A servo motor's stator is a ring of twelve separately wound tooth packs, and this 0.5 mm sheet closes one end of each pack; its outline also serves the other 35 sheets. The ring is shrunk into a 35.4 mm bore with 0.025 mm of interference and surrounds a ten-pole rotor of 19.7 mm, whose flux must pass each tooth at about 1.5 T, while a 2 mm pin that reaches in to radius 17.15 on one tooth's centreline stops the ring from turning. The next sheet of the pack has two pegs, 1.01 mm across and 0.25 high, at radii 12.2 and 15.4, yet this sheet must not lock to the next pack in the tool; 600,000 are needed a year.

The sheet is blanked from M400-50A in a progressive die. Two 1 mm holes are pierced at the peg places. They grip the next sheet's pegs with 0.01 mm of interference and offer no pegs to the neighbouring pack, so the packs part in the die.

The tooth is 2.5 mm wide. Its flux splits both ways into the yoke, which is therefore 1.25 mm thick at the joints. The shoe widens to 4.2 mm to gather flux, and leaves 1.1 mm to the next shoe, so that no iron shorts the magnets. The inner radius of 10.2 mm gives an air gap of 0.35 mm.

Each joint face has a shallow V of 0.2 mm, raised on one side and sunk on the other, so that the twelve packs find each other as the ring closes. A notch 2.05 mm wide in the back, down to radius 17.1, takes the pin; every tooth has it, so one outline serves all.

CAD program (FreeCAD, mm):

```python
"""End lamination. Pierced in place of the pegs, it parts one pack from the next in the die."""

import math
import FreeCAD as App
import Part
from FreeCAD import Vector

stator_fit = 0.025  # tight, within 0.01: 80 MPa in the housing's thinnest wall; key pin and resin hold the stator when hot
dowel_d = 2
slots = 12
sheet_t = 0.5
stator_d, stator_bore, slot_floor, joint_v = 35.4, 20.4, 15.9, 0.2
tooth_w, tooth_root, shoe_w, shoe_back = 2.5, 11, 4.2, 10.5
keyway_w, keyway_floor, keyway_r = dowel_d + 0.05, 17.1, 0.2
interlock_d = 1
interlock_places = [(0, 12.2), (0, 15.4)]


def on_circle(radius, x):
    """The point at x on the upper half of a circle about the origin."""
    return Vector(x, math.sqrt(radius**2 - x**2), 0)


def tooth_outline():
    """The top tooth with its shoe and its twelfth of the yoke. A shallow V on one side enters the next pack; the notch in its back takes the key pin."""
    half, outside = 180 / slots, (stator_d + stator_fit) / 2
    inside = slot_floor / math.cos(math.radians(half))
    joint = [Vector(0, inside, 0), Vector(joint_v, (inside + outside) / 2, 0), Vector(0, outside, 0)]
    right, left = ([App.Rotation(Vector(0, 0, 1), a).multVec(p) for p in joint] for a in (-half, half))
    stem = [
        on_circle(stator_bore / 2, shoe_w / 2),
        Vector(shoe_w / 2, shoe_back, 0),
        Vector(tooth_w / 2, tooth_root, 0),
        Vector(tooth_w / 2, slot_floor, 0),
    ]
    stem_left = [Vector(-p.x, p.y, 0) for p in stem]

    x, y = keyway_w / 2, keyway_floor
    bend = keyway_r * (1 - math.sqrt(0.5))
    notch_right, notch_left = on_circle(outside, x), on_circle(outside, -x)
    side_right, side_left = Vector(x, y + keyway_r, 0), Vector(-x, y + keyway_r, 0)
    floor_right, floor_left = Vector(x - keyway_r, y, 0), Vector(-x + keyway_r, y, 0)

    edges = Part.makePolygon(stem + right).Edges
    edges += [
        Part.Arc(right[-1], on_circle(outside, keyway_w), notch_right).toShape(),
        Part.makeLine(notch_right, side_right),
        Part.Arc(side_right, Vector(x - bend, y + bend, 0), floor_right).toShape(),
        Part.makeLine(floor_right, floor_left),
        Part.Arc(floor_left, Vector(-x + bend, y + bend, 0), side_left).toShape(),
        Part.makeLine(side_left, notch_left),
        Part.Arc(notch_left, on_circle(outside, -keyway_w), left[-1]).toShape(),
    ]
    edges += Part.makePolygon(left[::-1] + stem_left[::-1]).Edges
    edges.append(Part.Arc(stem_left[0], Vector(0, stator_bore / 2, 0), stem[0]).toShape())
    return Part.Face(Part.Wire(edges))


tooth = tooth_outline().extrude(Vector(0, 0, sheet_t))
for x, y in interlock_places:
    tooth = tooth.cut(Part.makeCylinder(interlock_d / 2, sheet_t + 2, Vector(x, y, -1)))

result = tooth
Part.show(result)
```
